- Holds a carbon brush with its spring in a motor's brush holder, and passes 5 A from the holder to the brush's cap.
- Datum: centre of the brush, on the holder's outer face.
- Holder: brass, 20 x 15 mm, with two M3 threads 14 mm apart along its 20 mm side.
- Brush cap: 8.5 mm along that side, 12.5 mm across it. It stands 0.1 mm above the holder and must be clamped firmly.
- Spring force on the cap: 2.7 N.
- Reached through an opening of 52 x 29 mm; a fitter removes it at every brush change.
- 6,000 a year.

This piece is both clamp and conductor, so it is brass, which carries current well and does not rust at the contact. At 6,000 a year a compound die pierces and blanks it in one stroke.

It is a flat plate, 22 x 12 x 1 mm. Two 3.4 mm holes at 14 mm take the M3 screws. Because the cap stands 0.1 mm proud, tightening the screws bends the plate slightly over it. That keeps up the contact pressure, and the 2.7 N spring cannot lift the cap.

The corners have a 2 mm radius, so the plate does not catch fingers or wires in the opening. It is symmetrical and fits either way round or over, which helps when it is changed on the machine.

CAD program (CadQuery, mm):

```python
"""Brush keeper."""

import math
import cadquery as cq

CLEAR = {3: 3.4}
HOLDER_PITCH = 14
KEEPER = (22, 12, 1)


def polar(r, angle):
    return r * math.cos(math.radians(angle)), r * math.sin(math.radians(angle))


def bolt_circle(d, count=4, start=45):
    return [polar(d / 2, start + 360 * k / count) for k in range(count)]


KEEPER_SCREWS = bolt_circle(HOLDER_PITCH, 2, 0)

result = (
    cq.Workplane("XY")
    .box(*KEEPER, centered=(True, True, False))
    .edges("|Z")
    .fillet(2)
    .faces(">Z")
    .workplane(origin=(0, 0, KEEPER[2]))
    .pushPoints(KEEPER_SCREWS)
    .hole(CLEAR[3])
)
```
